Above a sweeper's right-hand brush, a kerb sensor and two water fittings need a common bracket. Positions are from a point on the arm's flat pad: outboard, aft, up.

- Pad: two M6 threads at (−10, 30, 0) and (10, 48, 0).
- Kerb sensor: 0.35 kg, base 116 mm across, on an M8 stud at (44, 32). Its seat is level, 112 mm up, with a clear view outboard.
- Water valve, 0.22 kg: one M6 screw from behind, 54 out and 48 up.
- Strainer, 0.30 kg: the same, 3 inboard and 86 up. Both fittings face forward on the plane aft = 0.
- Hoses need a guide about 94 out and 84 up.
- The arm has no springs and shakes everything at up to 10 g, in water and grit.

Yearly number: 150.

Three mounting planes are asked for: a level foot, an upright front face and a level top. One strip of 5 mm S355 folded twice into a C gives all three without a weld. It's laser-cut, folded and powder-coated. The C is 112 mm high with 62 mm flanges and opens aft, so the screws for valve and strainer can be reached from behind.

The upright is cut to what it carries: 44 mm wide at the foot, with an arm outboard for the valve and a wider head under the sensor. An ear with a 22 mm hole leads the hoses.

At 10 g the 0.87 kg pulls with 85 N, about 100 mm up. The bracket's own 0.68 kg adds 67 N, about 71 mm up. On the 44 × 5 mm section at the foot (183 mm³) that's 72 MPa together, low enough for constant shaking. In 3 mm sheet it would be about 170 MPa.

Holes are 6.6 mm for M6 and 9 mm for M8.

CAD program (build123d, mm):

```python
"""Right stalk. The origin is the brief's point on the pad. It is drawn with x outboard, then mirrored: in the result outboard is -x, aft +y and up +z."""

import math
from build123d import *

UP = (0, 0, 1)
CLEAR = {3: 3.4, 5: 5.5, 6: 6.6, 8: 9, 10: 11, 12: 13.5, 16: 17.5, 20: 21}  # clearance holes
STALK_BOLTS = [(-10, 30), (10, 48)]
STALK_H = 112
STALK_T = 5
LIDAR_AT, VALVE_AT, STRAINER_AT = (44, 32), (54, 48), (-3, 86)


def sin(degrees):
    return math.sin(math.radians(degrees))


def cos(degrees):
    return math.cos(math.radians(degrees))


def tan(degrees):
    return math.tan(math.radians(degrees))


def trace(corners, closed=True):
    """Lines and arcs through corners (point, radius)."""
    stops = []
    for k, (here, radius) in enumerate(corners):
        if not radius or not closed and k in (0, len(corners) - 1):
            stops.append((here, None, here))
            continue
        back, on = (corners[k - 1][0] - here).normalized(), (corners[(k + 1) % len(corners)][0] - here).normalized()
        half = back.get_angle(on) / 2
        stops.append((here + back * radius / tan(half), here + (back + on).normalized() * (radius / sin(half) - radius), here + on * radius / tan(half)))
    edges = []
    for k, (start, middle, end) in enumerate(stops):
        if middle is not None:
            edges.append(Edge.make_three_point_arc(start, middle, end))
        if (closed or k < len(stops) - 1) and (stops[(k + 1) % len(stops)][0] - end).length > 1e-6:
            edges.append(Edge.make_line(end, stops[(k + 1) % len(stops)][0]))
    return Wire(edges)


def outline(corners, plane=Plane.XY, radius=0):
    """A sketch through corners (x, y) or (x, y, radius)."""
    turn = sum(a[0] * b[1] - a[1] * b[0] for a, b in zip(corners, corners[1:] + corners[:1]))
    return plane * Face(trace([(Vector(*c[:2]), c[2] if len(c) > 2 else radius) for c in corners[:: 1 if turn > 0 else -1]]))


def wrapped(circles, plane=Plane.XY):
    """A sketch drawn anticlockwise round circles (x, y, r): r is 0 at a sharp corner and negative in a hollow."""
    runs, edges = [], []
    for (x0, y0, r0), (x1, y1, r1) in zip(circles, circles[1:] + circles[:1]):
        way = math.degrees(math.atan2(y1 - y0, x1 - x0) + math.asin((r0 - r1) / math.hypot(x1 - x0, y1 - y0)))
        runs.append((Vector(x0 + r0 * sin(way), y0 - r0 * cos(way)), Vector(x1 + r1 * sin(way), y1 - r1 * cos(way))))
    for (start, end), (after, _) in zip(runs, runs[1:] + runs[:1]):
        edges.append(Edge.make_line(start, end))
        if (after - end).length > 1e-6:
            edges.append(Edge.make_tangent_arc(end, end - start, after))
    return plane * Face(Wire(edges))


def inset(corners, by, closed=True):
    """Corners moved to the left of their run, which is inward on an anticlockwise outline."""
    moved = []
    for k, c in enumerate(corners):
        a, b = Vector(*c[:2]) - Vector(*corners[k - 1][:2]), Vector(*corners[(k + 1) % len(corners)][:2]) - Vector(*c[:2])
        if not closed:
            a, b = (b, b) if k == 0 else (a, a) if k == len(corners) - 1 else (a, b)
        a, b = a.normalized(), b.normalized()
        p = Vector(*c[:2]) + Vector(UP).cross(a + b) * (by / (1 + a.dot(b)))
        moved.append((p.X, p.Y, *(max(r - math.copysign(1, a.cross(b).Z) * by, 0) for r in c[2:])))
    return moved


def folded(path, t, radius, plane=Plane.XY):
    """The section of a folded sheet that lies left of the path; radius, or a corner's own, is the inside one."""
    face = [path[0][:2]]
    for a, b, c in zip(path, path[1:], path[2:]):
        left_turn = (b[0] - a[0]) * (c[1] - b[1]) > (b[1] - a[1]) * (c[0] - b[0])
        face.append((*b[:2], (b[2] if len(b) > 2 else radius) + t * left_turn))
    face.append(path[-1][:2])
    return outline(face + inset(face, t, closed=False)[::-1], plane)


def plate(sketch, t, mode=Mode.ADD):
    extrude(sketch, t / 2, both=True, mode=mode)


def holes(d, spots, plane=Plane.XY, depth=4000):
    with Locations([Location(plane) * Pos(*s) for s in spots]):
        Cylinder(d / 2, depth, mode=Mode.SUBTRACT)


def sensor_stalk():
    t, top = STALK_T, STALK_H
    plate(folded([(62, top), (0, top), (0, 0), (62, 0)], t, 1.5 * t, Plane.YZ), 240)
    plate(outline([(-22, 0), (22, 0), (22, 30, 8), (76, 30, 10), (76, 66, 6), (40, 66, 6), (30, 92, 6), (76, 92), (76, top), (-30, top), (-30, 66, 6), (-22, 58, 6)], Plane.XZ), 200, Mode.INTERSECT)
    extrude(wrapped([(94, 84, 19), (77, 99, 0), (60, 99, 0), (60, 93, 0)], Plane.XZ), -t)
    holes(22, [(94, 84)], Plane.XZ)  # leads the hoses
    holes(CLEAR[6], [VALVE_AT, STRAINER_AT], Plane.XZ)
    holes(CLEAR[6], STALK_BOLTS, depth=20)
    holes(CLEAR[8], [LIDAR_AT], Plane.XY.offset(top), 20)


with BuildPart() as p:
    sensor_stalk()
    mirror(about=Plane.YZ, mode=Mode.REPLACE)

result = p.part
```
